Inside a UPS, one part separates the battery bay from the mains electronics and stops the pack at the back. Datum: middle of the case's front bottom edge; x right, y back, z up, in mm.

1. The case is clear from z = 1 to 85.5. The bay lies between x = -205 and -49.5. The front plate fills y = 0 to 1; its flanges, under the cover and on the floor right of x = -45.5, reach back to y = 15.
2. The pack, 155 wide and 73 high, stops at y = 214.5. It weighs 5 kg and rests on this stop, with 50 N, when the case is carried rear down.
3. M3 screws come through the floor at (x, y) = (-44, 22), (-44, 204), (-175, 221.5), (-95, 221.5), and through the cover at the first two.
4. The bay's roof, underside at z = 74.3, has M3 threads against the bay side of the wall at y = 45 and 180, z = 80. Its rear edge hooks down behind the stop, from y = 215.6.
5. An insulating film on the floor begins at x = -37.
6. Dry indoor air up to 50 °C; 20,000 a year.

One sheet can be both wall and stop, which saves a joint at the corner that takes the pack's push. It is stamped from 1 mm galvanised DX51D strip and bent, and needs no coating inside the case.

The wall fills the height between floor and cover, so it also props the cover. Its 12 mm flanges turn away from the bay, where they cannot catch the pack, and end at x = -37.5, 0.5 mm short of the film.

At the rear the sheet folds across the whole bay. This stop ends at z = 73.3, below the roof, so the roof's edge can hook behind it. A foot 130 mm wide turns back along the floor and takes two screws, so the 50 N does not hang on the corner bend alone.

Floor and cover screws hold in extruded M3 collars, about four turns each. The roof's screws pass through plain 3.4 mm holes.

The part in FreeCAD (millimetres):

```python
"""Partition."""

import math

import FreeCAD as App
import Part
from FreeCAD import Vector

H = 86.5
T = 1  # all steel sheet; bends have an inside radius of T
RELIEF = 2.5 * T
M3_CLEAR = 3.4
COLLAR = 1.1
WALL_X, WALL_YS = -44, (22, 204)  # screws of the partition
STOP_FEET = [(x, 221.5) for x in (-175, -95)]
BAY_XS = (-205, -49.5)
BAY_TOP = 74.3
BAY_END = 214.5
BAY_X = sum(BAY_XS) / 2
ROOF_SCREWS = [(y, 80) for y in (45, 180)]  # y and z
X, Y, Z = Vector(1, 0, 0), Vector(0, 1, 0), Vector(0, 0, 1)


def flange(corner, out, up, width, height, t=T):
    """An edge flange; corner is the middle of the outside corner, from which height is measured."""
    along = out.cross(up)
    start = corner - along * (width / 2)

    def at(x, y):
        return start + out * x + up * y

    def mid_bend(radius):
        d = radius * math.sqrt(0.5)
        return at(-2 * t + d, 2 * t - d)

    section = [
        Part.LineSegment(at(-3 * t, 0), at(-2 * t, 0)),
        Part.Arc(at(-2 * t, 0), mid_bend(2 * t), at(0, 2 * t)),
        Part.LineSegment(at(0, 2 * t), at(0, height)),
        Part.LineSegment(at(0, height), at(-t, height)),
        Part.LineSegment(at(-t, height), at(-t, 2 * t)),
        Part.Arc(at(-t, 2 * t), mid_bend(t), at(-2 * t, t)),
        Part.LineSegment(at(-2 * t, t), at(-3 * t, t)),
        Part.LineSegment(at(-3 * t, t), at(-3 * t, 0)),
    ]
    wire = Part.Wire([curve.toShape() for curve in section])
    return Part.Face(wire).extrude(along * width)


def collars(body, z, way, d, spots):
    """Extruded, tapped holes that stand on the sheet's face, up (way 1) or down (way -1)."""
    rims = [
        Part.makeCylinder((d + T) / 2, min(COLLAR, 0.4 * d), Vector(x, y, z), Z * way)
        for x, y in spots
    ]
    holes = [
        Part.makeCylinder(d / 2, 4 * COLLAR, Vector(x, y, z - 2 * COLLAR)) for x, y in spots
    ]
    return body.fuse(rims).cut(holes)


(left, right), low, high = BAY_XS, T + RELIEF, BAY_TOP - T
middle, length = sum(WALL_YS) / 2, WALL_YS[1] - WALL_YS[0] + 10

wall = Part.makeBox(T, BAY_END + T - RELIEF - 1.5, H - 2 * low, Vector(right, 1.5, low))
for z, way in ((T, -1), (H - T, 1)):
    wall = wall.fuse(flange(Vector(right, middle, z), Z * way, X, length, 12))
    wall = collars(wall, z - way * T, -way, 3, [(WALL_X, y) for y in WALL_YS])

# stop for the pack
wall = wall.fuse(
    flange(
        Vector(right + T, BAY_END + T, (low + high) / 2),
        Y,
        X * -1,
        high - low,
        right - left + 2 * T,
    )
)
# and its foot
wall = wall.fuse(flange(Vector(BAY_X, BAY_END, T), Z * -1, Y, 130, 12))
wall = collars(wall, 2 * T, 1, 3, STOP_FEET)

wall = wall.cut(
    [Part.makeCylinder(M3_CLEAR / 2, 4 * T, Vector(right - 2 * T, y, z), X) for y, z in ROOF_SCREWS]
)

result = wall.removeSplitter()
Part.show(result)
```
